When our knife switch is closed, two copper blades straddle a fixed contact, and something has to squeeze them onto it. I want a part that presses each blade with about 100 N; two of them work side by side, 16 mm apart along the blades.

Its ends press in round seats, 3.5 mm across and 0.6 mm deep, in the blades' outer faces. Take the line through the two seats as datum. The faces are 14 mm apart and the seat floors 12.8, though the contact's thickness can make that 12.4 to 12.9. The blades' front edges lie 22 mm in front of the datum.

A 4 mm steel lever stands midway between the blades. The part has to pass through its 5 mm hole, centred 28 mm in front of the datum, and this also keeps it with the knife. Expect warm copper and indoor air. Quantity is 30,000 a year.

The force must hardly change when the contact's thickness does, so the spring needs a long, soft bow. It is a C of 3 mm spring steel wire, made on a wire bender, with its crown through the lever's hole and its tips turned inward into the seats.

The bow has a 15 mm centreline radius, which clears the blades' front corners by more than 2 mm. It is bent 8° further than it sits. Its wire lies on average 22.5 mm from the tips' line, so fitting it spreads the tips by 0.14 rad × 22.5 mm = 3.1 mm, and that gives about 100 N. A contact 0.4 mm thinner therefore costs only about 13% of the force.

The crown sees 100 N × 28 mm / 2.65 mm³ = 1,060 MPa, which is why it has to be spring steel. The corners have a 4.5 mm inside radius, 1.5 wire diameters, and still thread through the 5 mm hole. The clip is zinc plated against rust, then baked so that hydrogen from plating doesn't make it brittle.

CAD program (FreeCAD, mm):

```python
"""Contact clip. As it sits on the blades; free, its bow is bent 8 degrees further.
The origin is the middle of the wire at the crown, centred in the lever's hole. y points to the front,
and the line through the two seats lies at y = -28."""

import FreeCAD as App
import Part
from FreeCAD import Vector

TONGUE_T = 6
BLADE_T = 4
KNIFE_X = TONGUE_T / 2 + BLADE_T
CLIP_WIRE = 3
CLIP_R = 15
CLIP_BEND = 6
CLIP_DEPTH = 28
SEAT_DEPTH = 0.6
CLIP_TIP = KNIFE_X - SEAT_DEPTH

Z = Vector(0, 0, 1)
bend_x = CLIP_R - CLIP_BEND
bend_y = CLIP_BEND - CLIP_DEPTH

path = Part.Wire([
    Part.makeLine(Vector(CLIP_TIP, -CLIP_DEPTH, 0), Vector(bend_x, -CLIP_DEPTH, 0)),
    Part.makeCircle(CLIP_BEND, Vector(bend_x, bend_y, 0), Z, 270, 360),
    Part.makeLine(Vector(CLIP_R, bend_y, 0), Vector(CLIP_R, -CLIP_R, 0)),
    Part.makeCircle(CLIP_R, Vector(0, -CLIP_R, 0), Z, 0, 180),
    Part.makeLine(Vector(-CLIP_R, -CLIP_R, 0), Vector(-CLIP_R, bend_y, 0)),
    Part.makeCircle(CLIP_BEND, Vector(-bend_x, bend_y, 0), Z, 180, 270),
    Part.makeLine(Vector(-bend_x, -CLIP_DEPTH, 0), Vector(-CLIP_TIP, -CLIP_DEPTH, 0)),
])
profile = Part.Wire([Part.makeCircle(CLIP_WIRE / 2, Vector(CLIP_TIP, -CLIP_DEPTH, 0), Vector(1, 0, 0))])
clip = path.makePipeShell([profile], True, False)

result = clip
Part.show(result)
```
